The swinging wire handle of a freezer rack needs two bearings on the rack's end wall. This is one of them. Positions are from the handle's pivot axis, in mm.
- The wire is 5 in diameter and must turn freely through 180°. Its legs fold flat on the wall, so it runs close to the wall's face.
- The wire is straight for 5.5 to one side of the bearing's centre and 6 to the other; beyond 5.5 it bends away.
- The wall is 0.8 thick. Behind it, from 3 to 15 below the axis, lies a 1 mm shelf flange that can share the pull.
- Pull: 100 N straight out from the wall.
- Gloves brush past it.
- Spot welding is from outside, with a domed 13 mm electrode.
- −80 to 121 °C, wet.
- 4,000 a year.

A strap over the wire with a foot on each side does the job in one piece and puts a weld above and below the pull. It is 304 stainless, 1.2 mm thick, laser cut and formed over a mandrel. A stamping die would earn little at 4,000 a year.

The loop is 5.5 mm inside, so the wire has 0.5 mm of play and sits 0.25 mm off the wall. The strap is 11 mm wide, which keeps it on the straight part of the wire. Its flanks rise at 80°, so it can come off the mandrel and the feet start close to the loop.

Each foot is flat, with its weld 10.5 mm from the axis: the lower one then catches the shelf flange, and the electrode clears the loop. Overall length is 30 mm, and the corners are rounded to 4 mm for gloves. The feet bend beside the welds under 50 N each; I estimate about 145 MPa there, to be tested.

CAD program (FreeCAD, mm):

```python
"""Clip. Its feet stand on z = 0, and the bail's end runs along x."""

import math
import FreeCAD as App
import Part
from FreeCAD import Vector

SPOT_D, SPOT_DENT = 3.5, 0.05
BAIL_D = 5
T_CLIP, CLIP_LENGTH, CLIP_WIDTH, CLIP_CORNER = 1.2, 30, 11, 4
CLIP_SPOT = 10.5
BAIL_OFF = LOOP_R = BAIL_D / 2 + 0.25  # axis to wall, and the loop's inside
CLIP_RISE = 80  # degrees from foot to flank
CROWN_R = LOOP_R + T_CLIP / 2
RISE = math.radians(CLIP_RISE)
FLANK = (BAIL_OFF + CROWN_R * math.cos(RISE) - T_CLIP / 2) / math.sin(RISE)  # on the middle line, from the heel's corner
HEEL_Y = CROWN_R * math.sin(RISE) + FLANK * math.cos(RISE)
HEEL_R = 1.5 * T_CLIP


def polar(y, z, r, angle):
    """Point on the clip's side, at an angle in degrees around (y, z)."""
    a = math.radians(angle)
    return Vector(-CLIP_WIDTH / 2, y + r * math.cos(a), z + r * math.sin(a))


def clip_line(d):
    """Points from foot to foot on the clip's middle line, moved outwards by d."""
    heel = (HEEL_Y + HEEL_R * math.tan(RISE / 2), T_CLIP / 2 + HEEL_R, HEEL_R - d)
    crown = (0, BAIL_OFF, CROWN_R + d)
    right = [
        Vector(-CLIP_WIDTH / 2, CLIP_LENGTH / 2, T_CLIP / 2 + d),
        polar(*heel, -90),
        polar(*heel, -90 - CLIP_RISE / 2),
        polar(*heel, -90 - CLIP_RISE),
        polar(*crown, 90 - CLIP_RISE),
    ]
    left = [Vector(p.x, -p.y, p.z) for p in reversed(right)]
    return right + [polar(*crown, 90)] + left


def clip_edges(p):
    """Feet, heels, flanks and crown through the points of a clip line."""
    return [
        Part.makeLine(p[0], p[1]),
        Part.Arc(p[1], p[2], p[3]).toShape(),
        Part.makeLine(p[3], p[4]),
        Part.Arc(p[4], p[5], p[6]).toShape(),
        Part.makeLine(p[6], p[7]),
        Part.Arc(p[7], p[8], p[9]).toShape(),
        Part.makeLine(p[9], p[10]),
    ]


upper = clip_line(T_CLIP / 2)
lower = clip_line(-T_CLIP / 2)[::-1]
profile = Part.Wire(
    clip_edges(upper)
    + [Part.makeLine(upper[-1], lower[0])]
    + clip_edges(lower)
    + [Part.makeLine(lower[-1], upper[0])]
)
clip = Part.Face(profile).extrude(Vector(CLIP_WIDTH, 0, 0))

ends = [
    e for e in clip.Edges
    if abs(abs(e.CenterOfMass.y) - CLIP_LENGTH / 2) < 1e-4
    and abs(e.CenterOfMass.z - T_CLIP / 2) < 1e-4
]
clip = clip.makeFillet(CLIP_CORNER, ends)

for y in (-CLIP_SPOT, CLIP_SPOT):
    clip = clip.cut(Part.makeCylinder(SPOT_D / 2, T_CLIP, Vector(0, y, T_CLIP - SPOT_DENT)))

result = clip
Part.show(result)
```
